The saddle fixes a welding torch to its bracket so that a replacement torch points at the same spot. Origin: on the torch's axis, in the middle of the clamp; z along the torch, x away from the bracket.

- **Torch:** body 32 across; a collar begins at z = −26 and a nut at z = 26.5. It has a 4.02 mm hole, 3.5 deep, at z = 0 on the bracket's side.
- **Clamp cap:** on the +x side, starts at x = 0.75; four M4 screws at y = ±20, z = ±11 reach x = −8.
- **Bracket:** face on the plane y = 0, on its +y side, from the bracket's end at x = −31 to a step at x = −74.3. M5 threads, 10 deep, at x = −42, z = ±12 and x = −65, z = 0; two 5 mm dowels stand out 6 mm at x = −53, z = ±12.

The torch weighs 1 kg, and the wrist can push with 70 N m if it jams. Spatter and knocks. Build 500 a year.

Bore, lap face and dowel holes must agree, or the wire tip moves. I mill the part from 6061-T6 flat bar; a casting would still need all of these faces and holes machined.

The half bore is 51.5 mm long, nearly the whole space between the torch's collar and nut, which holds the torch's direction best. A 4 mm pin at the bottom of the bore enters the torch's hole and sets both its depth and its roll. The saddle ends at z = −25.5, 0.5 mm short of the torch's collar. If the two touched, the collar would fight the pin over the depth and could keep it out of its hole.

Toward the bracket the block narrows to a lug 12 mm thick that lies flat on the plane y = 0. Two reamed holes fit the bracket's dowels and three M5 screws clamp the lap. Their heads are sunk 5.5 mm, so a 16 mm screw has 9.5 mm of thread in the bracket.

Where the lug leaves the block, a 10 mm radius eases the change of section. On the bracket's side the block has a square shoulder at x = −30.5, 0.5 mm clear of the bracket's end. With no gap there, the least excess on either part would keep the saddle off its dowels. The front face stops at x = −0.75, which leaves a 1.5 mm gap to the cap, so the screws squeeze the torch and don't bottom out.

The model, in CadQuery:

```python
"""Clamp saddle."""

import math
import cadquery as cq

PITCH = {2.5: 0.45, 3: 0.5, 4: 0.7, 5: 0.8, 6: 1.0, 8: 1.25, 12: 1.0, 20: 1.5}
CLEARANCE = {2.5: 2.9, 3: 3.4, 4: 4.5, 5: 5.5, 6: 6.6, 8: 9}
COUNTERBORE = {2.5: 5, 3: 6, 4: 8, 5: 9.5, 6: 11, 8: 15}
LAP_HALF = 20
LAP_TOP = -31
LAP_END = -74
LAP_TIP = 9
LAP_KNEE, LUG, LUG_ROOT = -52, 12, 10
LAP_SCREWS = ((-42, -12), (-42, 12), (-65, 0))
LAP_PINS, LAP_PIN, TORCH_PIN, TORCH_PIN_OUT = ((-53, -12), (-53, 12)), (5, 12), (4, 10), 3  # these fix the tool point
CLAMP_L = 52
CLAMP_HALF = 26
CLAMP_SIDE = 9
CLAMP_GAP = 1.5
END_GAP = 0.5  # to the torch's collar, and to the bracket's end
CLAMP_SCREW_Y = 20
CLAMP_SCREW_Z = 11
TORCH_D = 32


def drilled(d, depth, above=0.5):
    """A hole from z = 0 downward, with the drill's point."""
    r = d / 2
    point = -depth - r * math.tan(math.radians(31))
    return (
        cq.Workplane("XZ")
        .polyline([(0, above), (r, above), (r, -depth), (0, point)])
        .close()
        .revolve(360, (0, 0, 0), (0, 1, 0))
    )


def saddle_section():
    gap, waist = -CLAMP_GAP / 2, -CLAMP_SIDE - 5
    return [(gap, CLAMP_HALF), (waist, CLAMP_HALF), (LAP_TOP + END_GAP, LUG), (LAP_TOP + END_GAP, 0), (LAP_END, 0), (LAP_END, -LUG), (LAP_TOP, -LUG), (waist, -CLAMP_HALF), (gap, -CLAMP_HALF)]


def saddle_side():
    half = [(0, CLAMP_L / 2), (-CLAMP_SIDE - 5, CLAMP_L / 2), (LAP_TOP, LAP_HALF), (LAP_KNEE, LAP_HALF), (LAP_END, LAP_TIP)]
    return [*half, *[(x, max(-z, END_GAP - CLAMP_L / 2)) for x, z in half[::-1]]]


side = (
    cq.Workplane("XZ")
    .polyline(saddle_side())
    .close()
    .extrude(CLAMP_HALF, both=True)
    .edges("|Y")
    .edges(cq.selectors.BoxSelector((LAP_TOP - 1, -1, -CLAMP_L), (LAP_TOP + 1, 1, CLAMP_L)))
    .fillet(LUG_ROOT)
)

saddle = (
    cq.Workplane("XY")
    .polyline(saddle_section())
    .close()
    .extrude(CLAMP_L / 2, both=True)
    .edges("|Z")
    .edges(cq.selectors.NearestToPointSelector((LAP_TOP, -LUG, 0)))
    .fillet(LUG_ROOT)
    .cut(cq.Workplane("XY").circle(TORCH_D / 2).extrude(CLAMP_L / 2, both=True))
    .intersect(side)
)

# The clamp's tap holes run out through the sloping back.
saddle = (
    saddle.copyWorkplane(cq.Workplane("YZ", origin=(-CLAMP_GAP / 2, 0, 0)))
    .rarray(2 * CLAMP_SCREW_Y, 2 * CLAMP_SCREW_Z, 2, 2)
    .hole(4 - PITCH[4], 24)
    .copyWorkplane(cq.Workplane("YZ", origin=(-CLAMP_GAP / 2, 0, 0)))
    .rarray(2 * CLAMP_SCREW_Y, 2 * CLAMP_SCREW_Z, 2, 2)
    .hole(4, 9.5)
)

# at the bottom of the saddle's bore
torch_key = (
    drilled(TORCH_PIN[0], TORCH_PIN[1] - TORCH_PIN_OUT + 0.5)
    .rotate((0, 0, 0), (0, 1, 0), 90)
    .translate((-TORCH_D / 2, 0, 0))
)
saddle = saddle.cut(torch_key)

saddle = (
    saddle.copyWorkplane(cq.Workplane("XZ", origin=(0, -LUG, 0)))
    .pushPoints(LAP_SCREWS)
    .cboreHole(CLEARANCE[5], COUNTERBORE[5], 5.5)
)

lap_pin_hole = drilled(LAP_PIN[0] + 0.02, LAP_PIN[1] / 2 + 1).rotate((0, 0, 0), (1, 0, 0), -90)
for x, z in LAP_PINS:
    saddle = saddle.cut(lap_pin_hole.translate((x, 0, z)))

result = saddle
```
